- Moves a microtome's specimen 59 mm up and down, 750,000 times, and guides its feed. Datum: feed axis and mid-plane between two upright rails. Sizes in mm.
- Feed cylinder: 39.96, from 74 ahead to 25 behind; slides 12 forward, 13 back, without turning. Keyway underneath: 6.05 wide, 33 to 2 ahead. A 4 mm dog, 13 behind, points down to switches.
- Rail blocks: 27 ahead and behind, 42 up, faces 25 left; M3 threads, 25 x 20 apart.
- Connecting rod: 8 mm pin on the mid-plane, 50 up; rod's face 28 right.
- Feed bearing: 10 x 26 x 8, from 45 behind, in a rear plate. A 22 mm spring pushes back with 82 N.
- M4 screws: front shield ±12, 42 up; motor bracket below ±17, 15 behind; rear plate ±18, 23 up and 19 down.
- 50 N at the specimen; -30 °C.
- 400 yearly.

One milled block, 50 x 90 x 87 mm, joins guides, drive and feed, so their alignment comes from machining. It reaches from the rail blocks to 3 mm short of the rod. The rod's pin sits midway between the rails, in a hole 11 mm deep.

The cylinder runs in a 40 mm bore with 0.04 mm of play at 20 °C. At -30 °C 0.027 mm is left, as the aluminium shrinks more than the cylinder's stainless steel. At full feed 58 mm of it is still guided. Whether the play shows in the sections must be tested. Hard anodising, 25 µm, protects the aluminium from wear. About half of it grows out of the wall, which takes 25 µm off the diameter, so the bore is machined to 40.025 mm first. Machined to 40 mm, it would leave only 0.002 mm of play in the cold. The threads and the pins' holes are masked.

The bore stops at a 4 mm lip. Its front seats the spring, and its rear holds the bearing's outer ring. A pin pressed into a 6 mm hole below enters the keyway. The dog's slot, 7 x 32 mm, leaves it at least 1.5 mm clear.

The holes for the rail blocks are counterbored 28 mm deep, so M3 x 25 screws reach the blocks through 50 mm of metal.

The model, in CadQuery:

```python
"""Carriage. The origin is on the feed axis, 57 mm ahead of the mid-plane between the rails; x runs right, y back and z up."""

import cadquery as cq

PITCH = {2: 0.4, 3: 0.5, 4: 0.7, 5: 0.8, 6: 1, 8: 1.25, 10: 1.5}
STROKE = 59
FEED_OUT = 12
FEED_BACK = 13
RAILS = (30, 84)
BLOCK_Z = 42
BLOCK_SCREWS = [(y + a * 12.5, BLOCK_Z + b * 10) for y in RAILS for a in (-1, 1) for b in (-1, 1)]
CARRIAGE_HALF, CARRIAGE_FRONT, CARRIAGE_END, CARRIAGE_LOW, CARRIAGE_TOP = 25, 12, 102, -27, 60
CRANK_Y = 57
CRANK_Z = -69.5
ROD = 90
WRIST_Z = CRANK_Z + STROKE / 2 + ROD
CYLINDER = 40
CYLINDER_BORE = 24
KEY_Y = 40
SPRING_END = CARRIAGE_END - 4
DOG = 4
DOG_Y = 70
END_SCREWS = [(z, s * 18) for s in (-1, 1) for z in (-19, 23)]
SHIELD_SCREWS, BRACKET_SCREWS = [(-12, 42), (12, 42)], [(72, s * 17) for s in (-1, 1)]


def tapped(body, m, depth, seat, points):
    """Tapped holes at points on the seat, each with its tap drill running on below the thread."""
    return (
        body.copyWorkplane(seat)
        .pushPoints(points)
        .cboreHole(m - PITCH[m], m, depth, depth + 3 * PITCH[m])
    )


def dog_way():
    """The slot through which the feed's dog reaches the limit switches."""
    return (
        cq.Workplane("XY", origin=(0, DOG_Y + (FEED_BACK - FEED_OUT) / 2, -CYLINDER_BORE / 2))
        .slot2D(FEED_OUT + FEED_BACK + DOG + 3, DOG + 3, 90)
        .extrude(-CYLINDER)
    )


side = CARRIAGE_HALF

# Outward-facing workplanes; local coordinates are (x, z), (z, x), (y, z) and (y, x)
front = cq.Workplane("XZ", origin=(0, CARRIAGE_FRONT, 0))
end = cq.Workplane("ZX", origin=(0, CARRIAGE_END, 0))
right = cq.Workplane("YZ", origin=(side, 0, 0))
bottom = cq.Workplane("YX", origin=(0, 0, CARRIAGE_LOW))

carriage = cq.Workplane("XY", origin=(-side, CARRIAGE_FRONT, CARRIAGE_LOW)).box(
    2 * side, CARRIAGE_END - CARRIAGE_FRONT, CARRIAGE_TOP - CARRIAGE_LOW, centered=False
)
carriage = (
    carriage.copyWorkplane(front)
    .pushPoints([(0, 0)])
    .hole(CYLINDER, SPRING_END - CARRIAGE_FRONT)
)
# this lip keeps the feed bearing in and seats the feed spring
carriage = carriage.copyWorkplane(end).pushPoints([(0, 0)]).cboreHole(16, 22, 1, 4)
carriage = carriage.cut(dog_way())
carriage = (
    carriage.copyWorkplane(right)
    .pushPoints(BLOCK_SCREWS)
    .cboreHole(3.4, 6.5, 2 * side - 22)
    .pushPoints([(CRANK_Y, WRIST_Z)])
    .hole(8, 11)
)
carriage = carriage.copyWorkplane(bottom).pushPoints([(KEY_Y, 0)]).hole(6, 10)
for seat, screws in ((end, END_SCREWS), (front, SHIELD_SCREWS), (bottom, BRACKET_SCREWS)):
    carriage = tapped(carriage, 4, 10, seat, screws)

result = carriage
```
